- Job: tie the tops of two legs together across the end of a garden potting table, and keep the end frame square.
- Datum: midway between the legs, at the height of their mortises' centres.
- The legs' facing sides are 400 mm apart. Each has a round-ended mortise, 49 mm high, 8.2 mm wide and 26 mm deep, in the middle of its 60 mm width.
- The leg tops are 50 mm above the datum. A sliding worktop passes 51 mm above it.
- A 100 N push on the table's edge puts about 6.7 Nm on each end of this piece.
- Outdoors, in rain. Glued for life by the factory.
- 4,000 a year.

The joint has to resist turning, so I make the apron deep: 100 x 20 mm in oiled acacia, level with the leg tops and 1 mm below the passing worktop. It is 400 mm between shoulders.

Each end has a tenon 42 x 8 x 25 mm, central in the board. That leaves 1 mm for glue at the bottom of the mortise, and the tenon's square corners just fit the round ends. The 29 mm shoulders above and below it bear on the leg when the frame is pushed.

The tenons are routed with the board lying flat. The cutter runs out 3.5 mm into both edges at the shoulder, so no rounded corner holds the joint open. That narrows the tenon to 35 mm there: 6,700 / (8 x 35² / 6) = 4.1 MPa, which is low for acacia.

CAD program (OpenSCAD, mm):

```openscad
// End apron, drawn lying flat about the datum: its height runs along y, its thickness along z.

$fn = 96;

EASE = 1.5;  // radius on the edges of the wood
APRON_TENON = [42, 8, 25];
RELIEF_R = 3.5;  // the cutter runs out into both edges of a tenon, so that its shoulders close
FRAME_D = 500;
LEG_D = 50;
APRON_H = 100;
END_SPAN = FRAME_D - 2 * LEG_D;
APRON_T = 20;
eps = 0.01;  // overlap of joined solids

// Moulded stock along x, with eased edges.
module board(length, width, height) {
    rotate([90, 0, 90])
        linear_extrude(height = length, center = true)
            offset(r = EASE)
                offset(delta = -EASE)
                    square([width, height], center = true);
}

length = END_SPAN;
width = APRON_H;
height = APRON_T;
tenon = APRON_TENON;

wide = tenon[0];
thick = tenon[1];
long = tenon[2];
shoulder = length / 2;

module tongue() {
    linear_extrude(height = thick, center = true)
        difference() {
            translate([shoulder - eps, -wide / 2])
                square([long + eps, wide]);
            for (y = [-wide / 2, wide / 2])
                translate([shoulder + RELIEF_R, y])
                    circle(r = RELIEF_R);
        }
}

module rail() {
    union() {
        board(length, width, height);
        tongue();
        mirror([1, 0, 0]) tongue();
    }
}

rail();
```
